In a tube mixer, this plate holds a foam pad down on the tops of the tubes. It slides on two vertical 22 mm posts, 358 mm apart, in collars of 44 mm diameter that stand on its upper face; each collar has four M3 threads on a 35 mm circle, at 45° to the line between the posts. The pad below is 308 x 184 mm and stuck on. Users raise the whole clamp by the middle of the plate's front edge with no more than 30 N. Pad, collars and the rest weigh 0.7 kg, and rubbing adds about 6 N. Pressed down, the plate takes about 27 N in the middle. It is wiped with ethanol.

Weight decides the material. In aluminium 5052-H32, 4 mm thick, the plate weighs 0.75 kg and the clamp lifts with about 20 N. Steel of the same size would weigh 2.2 kg and take about 34 N.

Bending decides the thickness: 27 N in the middle of the 358 mm span bows a 4 mm plate by about 0.4 mm, where 2 mm would bow eight times as far.

The outline is 405 x 190 mm. It keeps its full depth over the 314 mm that back the pad, then narrows to 50 mm at the ends, just wider than the collars. The post holes are 23 mm, so the plate itself doesn't rub on the posts.

The laser cuts outline and post holes. The eight 3.4 mm screw holes are smaller than the plate is thick, so they are drilled in a jig. Powder coating follows.

CAD program (OpenSCAD, mm):

```openscad
// Top plate.

$fn = 96;

CLEAR_3 = 3.4;
POST_X = 179;
POST_BORE = 22;
PLATE_T = 4;
PLATE_W = 405;
PLATE_D = 190;
PLATE_END = 50;
PLATE_SIDE = 314;
PLATE_R = 4;
COLLAR_PCD = 35;

function ring_of(pcd, count, start = 0) =
    [for (k = [0 : count - 1]) let (a = start + 360 * k / count) pcd / 2 * [cos(a), sin(a)]];

POSTS = [[-POST_X, 0], [POST_X, 0]];
COLLAR_SCREWS = ring_of(COLLAR_PCD, 4, 45);

half = [
    [PLATE_W / 2, PLATE_END / 2],
    [PLATE_SIDE / 2, PLATE_D / 2],
    [-PLATE_SIDE / 2, PLATE_D / 2],
    [-PLATE_W / 2, PLATE_END / 2]
];

module outline() {
    offset(r = PLATE_R)
        offset(delta = -PLATE_R)
            polygon(concat(half, -half));
}

module plate() {
    linear_extrude(height = PLATE_T)
        difference() {
            outline();
            for (post = POSTS)
                translate(post) {
                    circle(r = POST_BORE / 2 + 0.5);
                    for (screw = COLLAR_SCREWS)
                        translate(screw)
                            circle(d = CLEAR_3);
                }
        }
}

plate();
```
